Five of these links hang as a chain across the bow of a toy vehicle. The chain runs between two fixed eyes whose centres are 24 mm apart; each eye is a ring of 1.2 mm wire, 3 mm across between wire centres, with an opening 1.8 mm wide. A child may hook a finger in the middle and tug with 10 N, which puts about 10 N into each half of the chain. The links must move freely, must not come apart in the hand, and should hang in a slight curve. The yearly need is 100,000 links.

An open link that snaps shut would be the first thing to give in a tug, and it would be a small loose piece. These are closed rings. All five are injection moulded at once, through each other and through the two eyes, so the chain leaves the tool already joined.

The wire is 1.2 mm thick, which passes the 1.8 mm openings with 0.6 mm to spare. Each link is 7.6 x 4.2 mm outside. Pulled straight, five would reach between eye wires 5 x 5.2 - 1.2 = 24.8 mm apart, centre to centre. The wires they hang on are 21 mm apart, and that slack gives the curve.

Acetal is tough and slides on itself. I estimate that a link begins to yield at about 16 N, against the 10 N asked; this needs a pull test. Two facets 0.1 mm deep on the inner side of the wire let the parts of the tool draw out between the links.

The part in FreeCAD (millimetres):

```python
"""Tow link. Closed ring, moulded through its neighbours."""

import math

import FreeCAD as App
import Part
from FreeCAD import Vector

TOW_WIRE, TOW_L, TOW_W = 1.2, 7.6, 4.2
TOW_FLAT = 0.1  # facets inside the links let the quarters of the chain's mould draw out
length = TOW_L
flat = TOW_FLAT

radius, straight = (TOW_W - TOW_WIRE) / 2, length - TOW_W


def on_wire(angle):
    a = math.radians(angle)
    return Vector(
        straight / 2,
        radius + TOW_WIRE / 2 * math.cos(a),
        TOW_WIRE / 2 * math.sin(a),
    )


# Each flat spans this angle to either side of its middle, at 135 and 225 degrees
span = math.degrees(math.acos(1 - flat / (TOW_WIRE / 2)))
a, b = on_wire(135 - span), on_wire(135 + span)
c, d = on_wire(225 - span), on_wire(225 + span)
wire = Part.Face(Part.Wire([
    Part.Arc(d, on_wire(0), a).toShape(),
    Part.LineSegment(a, b).toShape(),
    Part.Arc(b, on_wire(180), c).toShape(),
    Part.LineSegment(c, d).toShape(),
]))

bend = wire.revolve(Vector(straight / 2, 0, 0), Vector(0, 0, -1), 180)
side = wire.extrude(Vector(-straight, 0, 0))
half = bend.fuse(side)
ring = half.fuse(half.rotated(Vector(0, 0, 0), Vector(0, 0, 1), 180)).removeSplitter()

result = ring
Part.show(result)
```
